A robot's torso is a box of 2 mm plates that meet at right angles. Something must join them at each inside corner, so that any plate can be taken off again with a screwdriver.

- Joins two plates at 90 degrees, with one M3 x 8 screw from outside through each plate.
- The screws must not meet. The holes in the plates will follow your part.
- Free room in the corner: 15 mm from each plate, 20 mm along the edge.
- Worst pull on one corner: 50 N, from the upper body's tilt and from being lifted.
- The plates come off for service many times, so the threads must last.
- 16 a year.

Repeated opening rules out threads in 2 mm sheet or in plastic, so the joint is a solid block of 6061-T6 with tapped holes. Sawn from 12 mm square bar, it needs one cut to 16 mm length and two holes in a drill jig; the bar's own faces set the right angle.

The two M3 holes cross at 90 degrees, each 4 mm from the block's middle along its length. That puts their axes 8 mm apart and leaves 5 mm of metal between them, so both can be tapped right through.

An M3 x 8 screw has 6 mm of thread left after the plate. At 50 N the thread shears at about 50 / (π x 3 x 6 x 0.5) = 1.8 MPa, so wear and not strength decides the depth. Each hole is in the middle of the block's 12 mm width, so the block also fits end for end, if it is given a quarter turn about its length as well. Without that turn each hole is 8 mm away from its screw.

CAD program (OpenSCAD, mm):

```openscad
// Corner block.

$fn = 96;

block = 12;  // corner blocks
block_l = 16;
block_step = 4;
bore_d = 3;  // tapped M3
eps = 0.01;

// A round hole through the block, along z.
module bore() {
    cylinder(d = bore_d, h = block + 2 * eps, center = true);
}

difference() {
    cube([block, block, block_l], center = true);
    translate([0, 0, block_step]) rotate([0, 90, 0]) bore();
    translate([0, 0, -block_step]) rotate([90, 0, 0]) bore();
}
```
